This piece is the face of a 16 A, 230 V mains plug and holds its pins. Datum: shroud floor, z = 0; pins toward +z, earth toward +x. IEC 60309-2 sets the shroud: 43.5 mm outside, 37.9 inside at the floor, 37 long, key 6 wide, 3.5 high, beside earth. Two 5 mm pins and the 7 mm earth pin stand 120° apart on a 17.5 mm circle. Pushed in from behind, their 9.5 mm heads occupy -9 to -22. A disc with a 3.2 mm centre hole traps them. The plug body has a 40 mm internal thread, pitch 1.5, up to a ledge at -14, and a seat at -4.15 for a 40 x 1.5 O-ring. Its 2.2 mm locking screw, at -9 toward -y, ends 18 mm from the axis; allow 15° either way. Cable pull 150 N, IP44, -25 to +50 °C, 20,000 a year.

Shroud, pin holder and thread are moulded as one piece, so no ring of screws is needed to join the body. PA6 V0 insulates and resists flame beside live metal. A split cavity forms the key and the outer thread.

Each pin bore is 0.1 mm undersize through the 3 mm floor and widens toward the back, so pins start easily and end tight. Bosses stop their heads at z = -9. Three barriers, 1.7 mm thick at the root, reach 15 mm from the axis and back to the disc. They block every straight path between the heads. A 6 mm post on the axis takes the disc's screw. By themselves, this post and the earth pin's boss stand only 0.11 mm apart at z = -9 and merge near the floor, and a blade of mould steel that thin would break. So a web 4 mm wide fills the gap, from the floor back to z = -9; to either side of it, post and boss are more than 1 mm apart.

The shoulder at z = -3 leaves the 1.5 mm O-ring 1.15 mm, a squeeze of 23%. Behind it the threaded ring has about 150 mm² at the slot: 150 N gives 1 MPa. The slot, 13 x 3 mm, accepts the locking screw 15° either way.

The model, in build123d:

```python
"""Pin carrier."""

from math import radians, tan
from build123d import *

DRAFT, PIN_DRAFT = 1, 0.6
RIB = 1.7
SHROUD_D, SHROUD_BORE, SHROUD_L, PIN_CIRCLE, LIVE_D, EARTH_D = 43.5, 37.9, 37, 17.5, 5, 7  # IEC 60309-2, 16 A 2P+E
PLUG_KEY_W, PLUG_KEY_H = 6, 3.5  # IEC 60309-2
CARRIER_FLOOR = -3
CARRIER_THREAD = 40
CARRIER_END = -14
PIN_SEAT = -9
PIN_END = -22
LOCK_SCREW = Pos(0, -24.5, -9) * Rot(90, 0, 0)  # keeps the body from being unscrewed by hand
LOCK_SLOT = (13, 3)
ADD = Mode.ADD
CUT = Mode.SUBTRACT
STANDING = (Align.CENTER, Align.CENTER, Align.MIN)


def post(d, root, tip, at=((0, 0),), mode=ADD, draft=PIN_DRAFT):
    """Round posts or cored holes along z, d across at the tip and wider at the root."""
    radii = (d / 2 + abs(tip - root) * tan(radians(draft)), d / 2)
    with Locations([(x, y, min(root, tip)) for x, y in at]):
        if draft:
            Cone(*(radii if tip > root else radii[::-1]), abs(tip - root), align=STANDING, mode=mode)
        else:
            Cylinder(d / 2, abs(tip - root), align=STANDING, mode=mode)


def pilot(screw_d, mouth, floor, at=((0, 0),)):
    """Cored holes for tapping screws."""
    post(0.82 * screw_d - 2 * abs(floor - mouth) * tan(radians(PIN_DRAFT)), mouth, floor, at, CUT)


def pad(outline, root, tip, mode=ADD, draft=DRAFT):
    """A pad or pocket along z that has the outline at its root and narrows toward its tip."""
    for face in outline.moved(Pos(0, 0, root)).faces():
        facing = face if face.normal_at().Z * (tip - root) > 0 else -face
        extrude(facing, abs(tip - root), taper=draft, mode=mode)


def oblong(length, width, radius=0, at=((0, 0),)):
    with BuildSketch() as outline:
        with Locations(*at):
            RectangleRounded(length, width, radius) if radius else Rectangle(length, width)
    return outline.sketch


def turned(*points, mode=ADD):
    """Revolves a profile of (diameter, z) about z."""
    revolve(Face(Wire.make_polygon([(d / 2, 0, z) for d, z in points])), Axis.Z, mode=mode)


PIN_PLACES = [Rot(0, 0, turn) * Pos(PIN_CIRCLE / 2, 0) for turn in (120, 240, 0)]  # line, neutral, earth
PIN_SPOTS = [tuple(place.position)[:2] for place in PIN_PLACES]


def lock_slot():
    """The side core that forms the carrier's slot for the lock screw."""
    with BuildPart() as core:
        with BuildSketch(Plane(LOCK_SCREW).offset(-9)):
            SlotOverall(*LOCK_SLOT)
        extrude(amount=50, taper=-DRAFT)
    return core.part


outside, inside = SHROUD_D / 2, CARRIER_THREAD - 5
with BuildPart() as carrier:
    turned((0, 0), (SHROUD_BORE, 0), (SHROUD_BORE + 0.7, SHROUD_L), (SHROUD_D - 1.6, SHROUD_L), (SHROUD_D - 0.7, SHROUD_L - 1),
           (SHROUD_D - 0.6, SHROUD_L - 6), (SHROUD_D, SHROUD_L - 6), (SHROUD_D, CARRIER_FLOOR),
           (CARRIER_THREAD, CARRIER_FLOOR), (CARRIER_THREAD, CARRIER_END), (inside + 0.4, CARRIER_END), (inside, CARRIER_FLOOR), (0, CARRIER_FLOOR))
    with BuildSketch(Plane.YZ.offset(outside - 1)):  # key
        with Locations((0, SHROUD_L - 7)):
            Rectangle(PLUG_KEY_W, 7)
    extrude(amount=PLUG_KEY_H + 1, taper=DRAFT)
    fillet(carrier.faces().sort_by(Axis.X)[-1].edges().filter_by(Axis.Z), PLUG_KEY_W / 2 - 0.1)
    for d, spot in zip((LIVE_D, LIVE_D, EARTH_D), PIN_SPOTS):
        post(d + 4, CARRIER_FLOOR, PIN_SEAT, [spot])
        post(d - 0.1, 0, CARRIER_FLOOR, [spot], CUT, 0)
        post(d - 0.1, PIN_SEAT, CARRIER_FLOOR, [spot], CUT)
    pad(oblong(3, 4, at=[(3.5, 0)]), CARRIER_FLOOR, PIN_SEAT, draft=PIN_DRAFT)  # web from post to earth boss, where mould steel would be too thin
    post(6, CARRIER_FLOOR, PIN_END)
    for turn in (60, 180, 300):  # barriers between the terminals
        pad(oblong(13, RIB, at=[(8.5, 0)]).rotate(Axis.Z, turn), CARRIER_FLOOR, PIN_END, draft=PIN_DRAFT)
    pilot(2.9, PIN_END, CARRIER_FLOOR - 2)
    add(lock_slot(), mode=CUT)

result = carrier.part
```
